Each planet gear in a robot's wheel hub turns on a ball bearing that this pin must hold to a fixed steel carrier, without pinching the gear. Taking the carrier's face as zero, the carrier is 5 mm thick behind it with a 6 mm hole; in front come a loose spacer ring, 3 mm long and 6.2 mm in bore, then the bearing from 3 to 8 mm, with an 8 mm bore and an inner ring 10.6 mm across, while the gear ends at 9.5 mm and nothing may stand beyond it. The gear pushes sideways with up to 270 N at 5.5 mm from the carrier, and 3,600 pins are needed a year.

The pin is a cantilever, and its weakest place is the 6 mm shank at the carrier's face: 270 N × 5.5 mm / 21 mm³ = 70 MPa. Plain C45 bears that unhardened, since the bearing's balls do the rolling. It is turned complete from bar.

Three diameters do the work. A head of 10 mm, 1.2 mm thick, holds the inner ring without touching the outer one, and ends 0.3 mm inside the gear's face. The seat is 7.99 mm, a slip fit, so fitting the pin puts no force through the balls. The shank is 6.03 mm and is pressed through the carrier's full 5 mm.

The seat stops 0.2 mm short of the bearing's far face. The head therefore clamps inner ring and spacer against the carrier, rather than bottoming on the pin's own step.

The model, in FreeCAD:

```python
"""Planet pin. Pressed home, its head clamps the bearing's inner ring and the spacer to the carrier.

The carrier's face, the brief's zero, is at z = 23 here; spacer, bearing and head lie below it, toward lower z.
"""

import FreeCAD as App
import Part
from FreeCAD import Vector

PLANET_BEARING = (8, 10.6, 16, 5)
PLANET_BEARING_Z = 15
PIN_SHANK = 6
CARRIER_Z = 23
CARRIER_T = 5


def chamfered(profile):
    """A turned profile of (r, z) or (r, z, chamfer), with its chamfers drawn out."""
    out = []
    for before, point, after in zip([profile[-1], *profile], profile, [*profile[1:], profile[0]]):
        here = Vector(point[0], 0, point[1])
        if len(point) > 2:
            for other in (before, after):
                toward = Vector(other[0], 0, other[1]) - here
                out.append(here + toward * (point[2] / toward.Length))
        else:
            out.append(here)
    return out


def section(profile):
    points = chamfered(profile)
    return Part.Face(Part.makePolygon([*points, points[0]]))


PLANET_LIP_Z = PLANET_BEARING_Z + PLANET_BEARING[3]
CARRIER_TOP = CARRIER_Z + CARRIER_T
PIN_HEAD_D, PIN_SEAT, PIN_PRESS = 10, PLANET_BEARING[0] - 0.01, 0.03
PLANET_PIN_PROFILE = [(0, PLANET_BEARING_Z - 1.2), (PIN_HEAD_D / 2, PLANET_BEARING_Z - 1.2, 0.3), (PIN_HEAD_D / 2, PLANET_BEARING_Z), (PIN_SEAT / 2, PLANET_BEARING_Z), (PIN_SEAT / 2, PLANET_LIP_Z - 0.2, 0.3),
                      ((PIN_SHANK + PIN_PRESS) / 2, PLANET_LIP_Z - 0.2), ((PIN_SHANK + PIN_PRESS) / 2, CARRIER_TOP, 0.4), (0, CARRIER_TOP)]

result = section(PLANET_PIN_PROFILE).revolve(Vector(0, 0, 0), Vector(0, 0, 1), 360)
Part.show(result)
```
